To show how far a pipe crawler has gone, this wheel rolls on its 7 mm tether and turns an encoder, aiming at an error within 1 %. The encoder's 6 mm shaft, with a flat 0.5 mm deep, projects 32 mm from its flange, the first 8 mm being taken up by a frame wall, and the tether runs 18 mm from the flange with its unbent centreline 22.5 mm below the shaft; two rollers 28 mm apart support it from beneath, and the wheel should press it down by 0.5 to 1.5 mm, for about 40 N of contact. Tether and wheel are wet and muddy, and 120 a year are needed.

Slip is the enemy of the 1 % target, so the wheel needs grip and a diameter that stays true. Turned 6061-T6 gives both: the rim is knurled (not modelled), then anodised against wear and water.

- A diameter of 40 mm bends the tether down by 1 mm, the middle of the allowed range. One turn rolls along about 126 mm of sheath, but on the inside of the bend. Bent like a beam on the two rollers, the tether has a radius there of about 28² / (12 × 1) = 65 mm, so its core advances 65 / (65 - 3.5) = 1.057 times as far, about 133 mm. Counting 126 mm would miss the 1 % target, so the length per turn must be set by drawing a measured length of tether through the finished counter.
- The rim is 12 mm wide for a 7 mm tether, so a slight wander does not matter. Its edges have 0.8 mm chamfers to spare the sheath.
- The rim is centred over the tether, which leaves 4 mm to the frame wall.
- A 16 mm hub, 8 mm long, stands on the side away from the wall and ends level with the shaft. Its M4 set screw can be reached there and bears on the shaft's flat, so the wheel cannot creep.
- The bore is reamed, since runout would show as a ripple in the reading.

The part in FreeCAD (millimetres):

```python
"""Measuring wheel. The origin is the middle of the rim, 18 mm from the encoder's flange; z runs along the shaft, away from the flange."""

import FreeCAD as App
import Part
from FreeCAD import Vector

WHEEL_D = 40


def turned(corners):
    """Revolves an outline (radius, z) about z."""
    points = [Vector(r, 0, z) for r, z in corners]
    face = Part.Face(Part.makePolygon(points + points[:1]))
    return face.revolve(Vector(0, 0, 0), Vector(0, 0, 1), 360)


COUNT_WHEEL = [
    (3 + 0.3, -6),
    (WHEEL_D / 2 - 0.8, -6),
    (WHEEL_D / 2, -6 + 0.8),
    (WHEEL_D / 2, 6 - 0.8),
    (WHEEL_D / 2 - 0.8, 6),
    (8, 6),
    (8, 14 - 0.4),
    (8 - 0.4, 14),
    (3 + 0.3, 14),
    (3, 14 - 0.3),
    (3, -6 + 0.3),
]

wheel = turned(COUNT_WHEEL)

# Radial hole through the hub's -x wall, from inside the bore to beyond the hub
hole = Part.makeCylinder(4 / 2, 7, Vector(-2, 0, 10), Vector(-1, 0, 0))

result = wheel.cut(hole)
Part.show(result)
```
